- End piece of a robot's upper arm, between an aluminium tube and the shoulder joint.
- Zero is the floor of the joint's collar; distances run along the arm.
- Collar: Ø130 bore, Ø146 outside, mouth at 15.5 mm. Radial holes for 12 M6 lie at 7.6 mm and for two countersunk M6 at 8.3 mm. The 12 are evenly spaced; the countersunk two lie opposite each other, each midway between two of the 12.
- A rubber ring covers the collar from 0 to 16 mm and needs an edge to lie against. The joint is Ø150 outside.
- Tube: 6061-T6, Ø108 with 3 mm wall, starting at 58 mm. The joint between them is permanent.
- Bending up to 300 N m, reversing with each move.
- Wires run through the middle.
- People work beside the arm, so no ledges or sharp steps.
- 3,000 a year.

The piece has to lead from Ø150 down to Ø108 without a ledge. It is turned from 6061-T6, the tube's own alloy, and the two are welded with filler wire, since 6061 cracks without it.

A 6 mm lap enters the tube with 0.1 mm of play on the radius and aligns it for the weld at 58 mm. The weld lies beyond the cone, on a plain Ø108 cylinder, where the bending stress is only 300,000 / 25,300 = 12 MPa. That leaves margin for metal softened by the heat, but fatigue is still open. The load reverses, so the weld swings through 24 MPa, and a one-sided weld in aluminium bears about 25 MPa for only two million swings. Before the series starts, welded arms must be fatigue tested at ±300 N m for as many moves as the arm is to make in its life.

The spigot is Ø129.9 with a 10 mm wall, so the M6 radial screws find a full thread. Welding would pull it out of true, so spigot and threads are finished afterwards.

From 16 mm the outside is Ø150, which gives the rubber ring its edge. After 8 mm straight it runs down a 24 mm cone, rounded by 5 and 12 mm. The inside narrows along with it, from Ø110 to Ø96.8, to save weight and let wires slide.

The model, in build123d:

```python
"""Shoulder flare."""

import math
from dataclasses import dataclass
from build123d import *

PITCH = {2: 0.4, 2.5: 0.45, 3: 0.5, 4: 0.7, 5: 0.8, 6: 1, 8: 1.25, 12: 1.75}
EASY = 0.05
LEAD_IN = 0.5
SEAM_GAP = 0.5
SEAM_SUNK = (90, 270)
BEARING_WIDTH = 7
PRELOAD_SPRING = 2
BOARD = 1.6
PAD_SET = 3
POST = 30
PLATE = 2
NONIUS_44 = ("iC-MU200", 32, 2, 4, 44.5)
NONIUS_56 = ("iC-MU", 64, 1.28, 3.6, 56)
STAR_LEVEL = 8.6
STAR = 2
STAR_SPRING_CONE = 0.4
FRICTION_WASHER = 0.5
CATCH_LEVEL = 5.4
CATCH_SPRING = {"wire": 0.35, "outer": 5.8, "active_coils": 8, "free_length": 11, "fitted_length": 5}  # 0.3 N with the catch in the star, 0.6 N with it released


@dataclass(eq=False)
class Size:
    """One size of joint. z runs along its axis from the output to the lid, x along the side port."""

    name: str
    r: float  # barrel radius
    out: float  # from the port's axis to the output end
    port: float  # from the joint's axis to the port's collar
    band: float  # width of a seam
    lid: tuple  # top, rim on the axis, slant of the rim, edge radius
    posts: tuple  # count, first angle, radius, length of the upper standoff
    seam: tuple  # spigot radius, spigot wall, screw, its length, length of the countersunk one
    gear: tuple  # size, case radius, screw radius, screw, its length
    gear_widths: tuple  # flange web, circular spline, roller bearing, brim, shield, web of the housing
    ring: tuple  # output ring radius, screw radius, screw, its length
    cam: tuple  # wave generator web, screw, its length
    motor: tuple  # stator diameter, stack, end winding, stator bore, rotor bore
    front: tuple  # front bearing
    rear: tuple  # rear bearing
    shaft: tuple  # bore, tail, circlip groove, circlip thickness (DIN 471)
    axle_seal: tuple  # between motor shaft and cable axle: bore, width
    nonius: tuple  # the motor's encoder
    seam_screws: int
    star_r: float
    clutch: tuple  # the star's disc spring: sheet, free height, newtons as fitted
    stage: tuple  # radius at which the power stage lies, width and length of its thermal pad
    plate_r: float
    catch_angle: float
    lead_angle: float  # where the motor's leads come up
    driver_angle: float  # where the gate driver lies
    sockets: dict  # radius and angle of each socket of the drive board

    def __post_init__(j):
        j.top, j.rim, j.slant, j.edge = j.lid
        j.spigot, j.spigot_wall, j.seam_m = j.seam[:3]
        j.collar, j.inner = j.r - 2, j.r - 2.8
        j.gear_r, j.ring_r, j.teeth_r = j.gear[1], j.ring[0], j.gear[0] * 1.27
        j.stator_r, j.stack, j.winding = j.motor[0] / 2, j.motor[1], j.motor[2]
        j.sleeve = j.stator_r + 3.5
        j.post_r, j.catch_r = j.posts[2], j.star_r + 2.2
        j.post_angles = [j.posts[1] + 360 * k / j.posts[0] for k in range(j.posts[0])]
        j.board_r, j.stage_r = j.r - 4.5, j.stage[0]
        j.z_face = -j.out - SEAM_GAP
        j.z_ring, j.z_case, j.z_brim, j.z_shield, j.z_seat, j.z_web = (j.z_face + sum(j.gear_widths[: k + 1]) for k in range(6))
        j.z_axle_seal = j.z_case + j.axle_seal[1] + LEAD_IN
        j.z_stack = j.z_seat + 1 + j.winding
        j.z_shoulder = j.z_stack + j.stack
        j.z_rear, j.z_room, j.z_wall = j.z_shoulder + 3, j.z_shoulder + 7.5, j.z_shoulder + 12
        j.z_lip = j.z_rear + BEARING_WIDTH + PRELOAD_SPRING
        j.z_board = j.z_wall + PAD_SET
        j.z_parts = j.z_board + BOARD
        j.z_guide = j.z_parts + CATCH_LEVEL - CATCH_SPRING["fitted_length"]
        j.z_clip = j.z_parts + STAR_LEVEL + STAR + FRICTION_WASHER + j.clutch[0] + STAR_SPRING_CONE
        j.z_plate = j.z_parts + POST
        j.z_post = j.z_plate + PLATE + j.posts[3]
        j.rim_frame = Pos(0, 0, j.rim) * Rot(0, -j.slant, 0)
        j.rim_rise = j.r * slope(j.slant)


def slope(degrees):
    return math.tan(math.radians(degrees))


LARGE = Size("Large", r=75, out=78, port=82, band=16, lid=(87, 56, 15, 11), posts=(6, 30, 64, 20), seam=(65, 10, 6, 12, 16),
             gear=(32, 71, 66, 5, 45), gear_widths=(8, 14, 24, 4, 4, 13), ring=(55, 50, 5, 16), cam=(6, 4, 12),
             motor=(100, 25, 6, 76, 62), front=(50, 65), rear=(40, 52), shaft=(30, 35, 33, 1.5), axle_seal=(32, 7), nonius=NONIUS_56,
             seam_screws=12, star_r=38, clutch=(0.8, 1.9, 500), stage=(42, 10, 34), plate_r=34, catch_angle=180, lead_angle=133, driver_angle=58,
             sockets={"J1": (56, -17), "J2": (56, 17), "J3": (45, -12), "J4": (45, 12), "J5": (56, 103), "J6": (58, 196), "J7": (50, 240)})
MEDIUM = Size("Medium", r=60, out=63, port=68, band=13, lid=(70, 46, 14, 10), posts=(4, 45, 50, 8), seam=(51, 8, 5, 10, 12),
              gear=(25, 55, 51, 4, 40), gear_widths=(6, 10, 20.5, 3.5, 3.5, 11), ring=(42.5, 38.5, 4, 12), cam=(4, 3, 10),
              motor=(85, 18, 5.5, 63, 51), front=(40, 52), rear=(30, 42), shaft=(23, 28, 26.6, 1.5), axle_seal=(25, 3), nonius=NONIUS_56,
              seam_screws=12, star_r=31, clutch=(0.6, 1.6, 260), stage=(36, 10, 34), plate_r=29, catch_angle=198, lead_angle=113, driver_angle=135,
              sockets={"J1": (45, -29), "J2": (45, 29), "J3": (47, -13), "J4": (47, 13), "J5": (49, 78), "J6": (47, 243), "J7": (46, 278)})
SMALL = Size("Small", r=46, out=57.5, port=51.35, band=11, lid=(60, 33, 17, 9), posts=(3, 60, 37, 10), seam=(38.5, 5.8, 4, 8, 10),
             gear=(20, 43, 39.5, 3, 30), gear_widths=(5, 7.5, 17.5, 3, 3, 7), ring=(34, 29.5, 3, 10), cam=(4, 2, 8),
             motor=(60, 10, 4.5, 43, 33), front=(30, 42), rear=(25, 37), shaft=(18, 22, 21, 1.2), axle_seal=(22, 3), nonius=NONIUS_44,
             seam_screws=10, star_r=24, clutch=(0.5, 1.25, 115), stage=(26.5, 8, 16), plate_r=24, catch_angle=210, lead_angle=124, driver_angle=150,
             sockets={"J1": (33, -35), "J2": (33, 35), "J3": (33, -12), "J4": (33, 12), "J5": (35, 88), "J6": (36, 238), "J7": (36, 270)})
UPPER_TUBE, FOREARM_TUBE, TUBE_LAP = (108, 3), (86, 2.5), 6  # diameter, wall
TUBE_ENDS = {"Shoulder flare": (LARGE, UPPER_TUBE, 8, 24, 42), "Elbow flare": (MEDIUM, UPPER_TUBE, 5, 10, 22),
             "Forearm flare": (MEDIUM, FOREARM_TUBE, 5, 18, 32), "Wrist flare": (SMALL, FOREARM_TUBE, 4, 6, 16)}
TOP = (Align.CENTER, Align.CENTER, Align.MAX)
OUTWARD = Rot(0, 90, 0)


def outline(points, plane=Plane.XY):
    """A closed sketch. A third number rounds that corner, or chamfers it if negative."""
    with BuildSketch(plane) as drawn:
        Polygon(*[p[:2] for p in points], align=None)
        for x, y, *size in points:
            if size:
                corner = drawn.vertices().sort_by_distance((x, y, 0))[0]
                fillet(corner, size[0]) if size[0] > 0 else chamfer(corner, -size[0])
    return drawn.sketch


def section(points):
    """The half section of a round piece: radius, z."""
    return outline(points, Plane.XZ)


def polar(radius, angle, z=0):
    return Rot(0, 0, angle) * Pos(radius, 0, z)


@dataclass
class Holes:
    """Like holes. Each goes down the z axis of its place."""

    places: list
    d: float
    depth: float
    kind: str = "drill"  # drill, flat (bottom), ream, tap (blind) or tap through
    sink: float = 0
    pitch: float = 0

    @property
    def lead(self):
        return self.pitch or PITCH[self.d]

    @property
    def core(self):
        return round(self.d - self.lead + 0.001, 2 if self.d < 3 else 1)

    @property
    def core_depth(self):
        return self.depth + 2 * self.lead


def drill(patterns):
    """Cuts the holes into the piece that is being built."""
    for h in patterns:
        with Locations(*h.places):
            Cylinder(h.d / 2, h.depth, align=TOP, mode=Mode.SUBTRACT)
            if h.kind == "tap":
                Cylinder(h.core / 2, h.core_depth, align=TOP, mode=Mode.SUBTRACT)
            if h.sink:
                Cone(0, h.sink / 2, h.sink / 2, align=TOP, mode=Mode.SUBTRACT)


def seam_places(j, seam, radius, sunk):
    angles = SEAM_SUNK if sunk else [SEAM_SUNK[0] + 360 * (k + 0.5) / j.seam_screws for k in range(j.seam_screws)]
    return [seam * polar(radius, a, j.band / 2 + (0.3 if sunk else -0.4)) * OUTWARD for a in angles]


def spigot_holes(j, seam):
    return [Holes(seam_places(j, seam, j.spigot, False) + seam_places(j, seam, j.spigot, True), j.seam_m, j.spigot_wall + 2.5, "tap through")]


def tube_end_section(name, stock=0):
    """Stock is what spigot and shoulder have more until the link is welded."""
    j, (d, wall), straight, cone, length = TUBE_ENDS[name]
    hollow, lap, weld = j.spigot - j.spigot_wall, d / 2 - wall - 0.1, j.band + length
    bore, spigot, shoulder = lap - 2.5, j.spigot - EASY + stock, j.band - SEAM_GAP - stock
    inside = [(bore, weld + TUBE_LAP), (bore, j.band + straight + cone - 3), (hollow, j.band + straight + cone - 3 - (hollow - bore) * 1.2)] if hollow > bore else [(bore, weld + TUBE_LAP), (bore, j.band + 5), (hollow, j.band)]
    return [(hollow, SEAM_GAP, -LEAD_IN), (spigot, SEAM_GAP, -0.8 - stock), (spigot, shoulder), (j.collar - 0.5 - stock, shoulder), (j.collar, j.band), (j.r, j.band, -0.3),
            (j.r, j.band + straight, 5), (d / 2, j.band + straight + cone, 12), (d / 2, weld), (lap, weld), (lap, weld + TUBE_LAP, -0.8), *inside]


name = "Shoulder flare"

with BuildPart() as end:
    revolve(section(tube_end_section(name)), Axis.Z)
    drill(spigot_holes(TUBE_ENDS[name][0], Location()))

result = end.part
```
